A carriage grips a curved track between two outer and two inner rollers. The jaw carries the inner pair and opens so that the carriage can be lifted off.

Plan datum: x outward from the track's outer edge, y along the track from the carriage's middle.

- It slides flat against the underside of the carriage's base.
- Roller studs have 10 mm shanks at x = −46.8, y = ±51.25.
- Two 8 mm guide bushes, with 13 mm rims that hold the jaw up from below with 0.1 mm of play, are fixed to the base at (4, ±28).
- Two M6 hand screws with 90° cones, 13.4 mm across, enter the base from below at (28, ±24).
- Opening: 11 mm inward, without removing the hand screws. Closing must bring the rollers back to the same place.
- A roller bearing can see 1,950 N if the probe catches.
- The vessel is close on the inner side, so keep it shallow.

Three a year; wet service.

A flat plate does this job and takes least height. I mill it from 6061, 8 mm thick, with the slots and both stud holes in one set-up so that the rollers stay true to the slide.

The stud holes are reamed to 10.02 mm and keep at least 5 mm of metal around them. From there the plate narrows towards the middle and runs back under the base.

Two slots, 8.3 mm wide and 19.3 long, run on the 8 mm bushes and guide the 11 mm of travel. Two more, 6.7 by 17.7 mm, let the plate move past the hand screws.

Slots alone would not bring the rollers back to one place. At the closed end of each screw slot I cut a 90 degree seat from below, and the screw's cone draws the jaw home into it. An opening of 52 by 30 mm in the middle takes out weight.

The model, in build123d:

```python
"""Jaw. Carries the inner rollers, which run on the inner edge of the rack, a toothed ring under the track.
With both hand screws backed off four turns it slides open on its bushes, and the carriage comes off the track;
the screws' cones draw it back to the same place. z = 0 is the track's underside, and the jaw's top lies at z = -25.5"""

import math
from build123d import *

TRACK_R = 600
VEE_LAND = 1  # tip of the 90 degree running edges
RACK_T, RACK_BORE_R = 8, 572
BLOCK_X1 = 46
ROLLER_GROOVE_Z = 20
ROLLER_APEX = 16
ROLLER_Y = 50.5
STUD_COLLAR = 1.5
STUD_SEAT = 10
ECCENTRIC = 0.75
INNER_ROLLER_X = math.sqrt((RACK_BORE_R - VEE_LAND / 2 - ROLLER_APEX - 0.02) ** 2 - ROLLER_Y ** 2) - TRACK_R
JAW_TOP, JAW_T = -RACK_T / 2 - ROLLER_GROOVE_Z - STUD_COLLAR, 8
JAW_SCREWS, JAW_KNOBS = ([(x, -y), (x, y)] for x, y in ((4, 28), (28, 24)))
JAW_TRAVEL = 11
JAW_BUSH_D = 8
CLEARANCE = {2: 2.4, 2.5: 2.9, 3: 3.4, 4: 4.5, 5: 5.5, 6: 6.6}
LEAD_IN, POINT = 0.3, math.tan(math.radians(31))
PX = (1, 0, 0)
PY = (0, 1, 0)
PZ = (0, 0, 1)
MZ = (0, 0, -1)
CUT = Mode.SUBTRACT
HOLES = []  # every hole made so far


def aim(at, way):
    """A place whose z points along way."""
    return Plane(at, z_dir=way).location


def outline(plane, corners):
    """A sketch through corners (u, v) or (u, v, radius)."""
    with BuildSketch(plane) as shape:
        Polygon(*[c[:2] for c in corners], align=None)
        for c in corners:
            if len(c) > 2 and c[2]:
                fillet(shape.vertices().sort_by_distance((c[0], c[1], 0))[0], c[2])
    return shape.sketch


def rect(u0, u1, v0, v1, r=0):
    return [(u0, v0, r), (u1, v0, r), (u1, v1, r), (u0, v1, r)]


def both_sides(half):
    """Corners on the +v side, and their mirror image."""
    return [*half, *[(c[0], -c[1], *c[2:]) for c in reversed(half)]]


def prism(axis, low, high, corners, mode=Mode.ADD):
    """Extrudes corners along an axis; they are (y, z) for X, (x, z) for Y and (x, y) for Z."""
    plane, way = {"X": (Plane.YZ.offset(low), PX), "Y": (Plane.XZ.offset(-low), PY), "Z": (Plane.XY.offset(low), PZ)}[axis]
    extrude(outline(plane, corners), amount=high - low, dir=way, mode=mode)


def turned(points, mode=Mode.ADD):
    """Revolves points (diameter, z) about z."""
    revolve(outline(Plane.XZ, [(d / 2, *rest) for d, *rest in points]), Axis.Z, mode=mode)


def hole(steps, way, places, **data):
    """Cuts a hole of steps (diameter, depth) along way at each place."""
    with BuildPart() as cutter:
        turned([(0, 0), *steps])
    add([aim(at, way) * cutter.part for at in places], mode=CUT)
    HOLES.extend(dict(data, at=tuple(at), way=tuple(way), mouth=steps[0][0]) for at in places)


def sunk(m, depth, way, *places):
    """Clearance and countersink for an ISO 10642 screw."""
    d, head = CLEARANCE[m], 2.24 * m
    hole([(head, 0), (d, (head - d) / 2), (d, depth + 0.01), (0, depth + 0.01)], way, places, kind="sink", d=d, depth=depth, through=True)


def reamed(d, depth, way, *places, through=True):
    """An H7 hole with its lead-in."""
    core = round(d - 0.2, 1)
    end = [(0, depth + 0.01)] if through else [(core, depth), (core, depth + 0.6), (0, depth + 0.6 + POINT * core / 2)]
    hole([(d + 2 * LEAD_IN, 0), (d, LEAD_IN), (d, depth + 0.01 * through), *end], way, places, kind="ream", d=d, depth=depth, through=through)


def slotted(plane, length, width, depth, *places):
    """Round-ended slots along the plane's x, cut against its normal."""
    with BuildSketch(plane) as slots:
        with Locations(*places):
            SlotOverall(length, width)
    extrude(slots.sketch, amount=-depth, mode=CUT)


nose = INNER_ROLLER_X - 11
with BuildPart() as jaw:
    prism("Z", JAW_TOP - JAW_T, JAW_TOP, both_sides([(BLOCK_X1, 46, 4), (0, 46, 20), (nose + 22, ROLLER_Y + 11, 20), (nose, ROLLER_Y + 11, 10), (nose, ROLLER_Y - 11, 10), (nose + 26, 22, 8)]))
    prism("Z", JAW_TOP - JAW_T, JAW_TOP, rect(-14, 38, -15, 15, 8), CUT)
    reamed(STUD_SEAT + 0.02, JAW_T, MZ, *[(INNER_ROLLER_X, y + math.copysign(ECCENTRIC, y), JAW_TOP) for y in (-ROLLER_Y, ROLLER_Y)])
    for width, places in ((JAW_BUSH_D + 0.3, JAW_SCREWS), (CLEARANCE[6] + 0.1, JAW_KNOBS)):
        slotted(Plane.XY.offset(JAW_TOP), JAW_TRAVEL + width, width, JAW_T, *[(x + JAW_TRAVEL / 2, y) for x, y in places])
    sunk(6, JAW_T, PZ, *[(x, y, JAW_TOP - JAW_T) for x, y in JAW_KNOBS])

result = jaw.part
```
